A calibration screw has to push on a spring leg without winding it sideways as it turns. This piece goes between them.

Datum is the tip of the M4 screw. The leg is straight 2 mm wire lying across the screw's axis, with its centre 2.5 mm ahead of the tip. It presses back with 12 to 32 N at all times. Over the screw's 14 mm of travel the leg tilts up to 15 degrees and slides a little lengthwise. The piece must stay on the screw with no fixing of its own, and it must go on by hand before the spring is fitted. It is greased and works indoors. One per gauge, 3,000 a year.

The saddle is a loose cap: a bore for the screw at one end and a slot for the wire at the other. The leg lies in the slot and keeps the cap from turning, while the screw turns in the bore. The spring's own load keeps everything together.

It is drilled and parted from 6 mm stainless 303 bar, which cuts freely, then slotted. The bore is 4.1 mm and 3 mm deep, enough to hold the cap on the tip. A 1.5 mm web separates it from the slot and sets the leg's place. The bore is cut with a flat-bottomed drill, so that the screw's tip bears on a flat floor: an ordinary 118 degree point is 1.2 mm long and would leave only 0.3 mm of the web.

The slot is 2.2 mm wide and 2.5 mm deep, so the wire lies below the rim while it is square to the screw. It is open at both ends to let the leg slide and tilt. At the ends of travel the leg bears on the edge of the slot's floor. At 15 degrees it stands about 1 mm above the rim at the slot's other end, but the slot still holds it where it bears.

The part in CadQuery (millimetres):

```python
"""Spring saddle. z from the floor of its bore, where the screw's tip bears."""

import cadquery as cq

EDGE = 0.3
SADDLE_D, SADDLE_BORE, SADDLE_SKIRT, SADDLE_WEB, SADDLE_SLOT_W, SADDLE_SLOT_DEPTH = 6, 4.1, 3, 1.5, 2.2, 2.5
SADDLE_TOP = SADDLE_WEB + SADDLE_SLOT_DEPTH

saddle = (
    cq.Workplane("XY", origin=(0, 0, -SADDLE_SKIRT))
    .circle(SADDLE_D / 2)
    .extrude(SADDLE_SKIRT + SADDLE_TOP)
    .faces(">Z")
    .edges()
    .chamfer(EDGE)
)
bore = cq.Workplane("XY").circle(SADDLE_BORE / 2).extrude(-SADDLE_SKIRT)
slot = cq.Workplane("XY", origin=(0, 0, SADDLE_TOP)).box(SADDLE_SLOT_W, 2 * SADDLE_D, 2 * SADDLE_SLOT_DEPTH)

result = saddle.cut(bore).cut(slot)
```
